Microscope users need a transparent plate that carries three length scales, with 0.1, 0.05 and 0.01 mm divisions, and a finder for the finest that the bare eye can see. It lies in a holder that takes plates 75 to 76.2 mm long, 25 to 26 mm wide and 1.0 to 1.2 mm thick, and a spring finger pushes on one corner with up to 3 N. Measured from the plate's centre, marks must stay within 30 mm lengthwise and 7.5 mm across; the largest field of view is 20 mm wide and may show only one scale, at least 8 mm of it. Lines must show at 1x on the coarsest scale, 4x on the middle one and 10x on the finest, and the marks must reveal a plate lying the wrong way. It meets immersion oil, alcohol and damp tissue at 10 to 40 °C, and 20,000 are needed a year.

The finest division is 10 µm, so its lines must be far thinner than ink can print, and engraved grooves would hold oil. I photo-engrave all the marks at once in a 0.1 µm chromium film on soda-lime float glass, which bears alcohol and grows little with heat.

Each scale has 100 divisions, so the 0.1, 0.01 and 0.05 mm scales are 10, 1 and 5 mm long. Their middles are at -23, 0 and 21 mm, far enough apart for a 20 mm field to show only one. Lines are 10, 2.5 and 5 µm wide. Longer fifth and tenth lines help counting, and dots on one side only, with the long scale at the left, show how the plate lies. A 4 mm ring with a 0.1 mm line marks the fine scale for the eye.

The plate is 75 × 25 × 1.1 mm, with length and width toleranced upwards only. Corners clipped by 0.7 mm give the finger a flat, and 0.1 mm arrises lessen chipping.

The model, in FreeCAD:

```python
"""Slide."""

import FreeCAD as App
import Part
from FreeCAD import Vector

LENGTH = 75
WIDTH = 25
THICKNESS = 1.1
CORNER = 0.7  # clipped at 45 degrees
ARRIS = 0.1  # ground all round, top and bottom
FILM = 0.0001
RING_D = 4
RING_LINE = 0.1
DIVISIONS = 100
FIFTH, TENTH = 1.5, 2  # length of each fifth and tenth line, in short lines
DOT = 2
SCALES = [  # middle, division, line width, length of a short line, y of the dots
    (-23, 0.1, 0.01, 0.3, 0.7),  # coarse
    (0, 0.01, 0.0025, 0.1, 0.15),  # fine
    (21, 0.05, 0.005, 0.2, 0.35),  # medium
]


def marks():
    """Ring, lines and dots."""
    base = Vector(0, 0, THICKNESS)
    ring = Part.makeCylinder((RING_D + RING_LINE) / 2, FILM, base)
    pattern = [ring.cut(Part.makeCylinder((RING_D - RING_LINE) / 2, FILM, base))]
    for middle, division, line, short, behind in SCALES:
        for i in range(DIVISIONS + 1):
            x = middle + (i - DIVISIONS / 2) * division
            if i % 10 == 0:
                length = TENTH * short
                pattern.append(Part.makeCylinder(DOT * division / 2, FILM, Vector(x, behind, THICKNESS)))
            elif i % 5 == 0:
                length = FIFTH * short
            else:
                length = short
            pattern.append(Part.makeBox(line, length, FILM, Vector(x - line / 2, -length / 2, THICKNESS)))
    return pattern


x, y = LENGTH / 2, WIDTH / 2
plate = Part.makePolygon([
    Vector(-x + CORNER, -y, 0),
    Vector(x - CORNER, -y, 0),
    Vector(x, -y + CORNER, 0),
    Vector(x, y - CORNER, 0),
    Vector(x - CORNER, y, 0),
    Vector(-x + CORNER, y, 0),
    Vector(-x, y - CORNER, 0),
    Vector(-x, -y + CORNER, 0),
    Vector(-x + CORNER, -y, 0),
])
slide = Part.Face(plate).extrude(Vector(0, 0, THICKNESS))
slide = slide.makeChamfer(ARRIS, [e for e in slide.Edges if e.BoundBox.ZLength < THICKNESS / 2])
slide = slide.multiFuse(marks())

result = slide
Part.show(result)
```
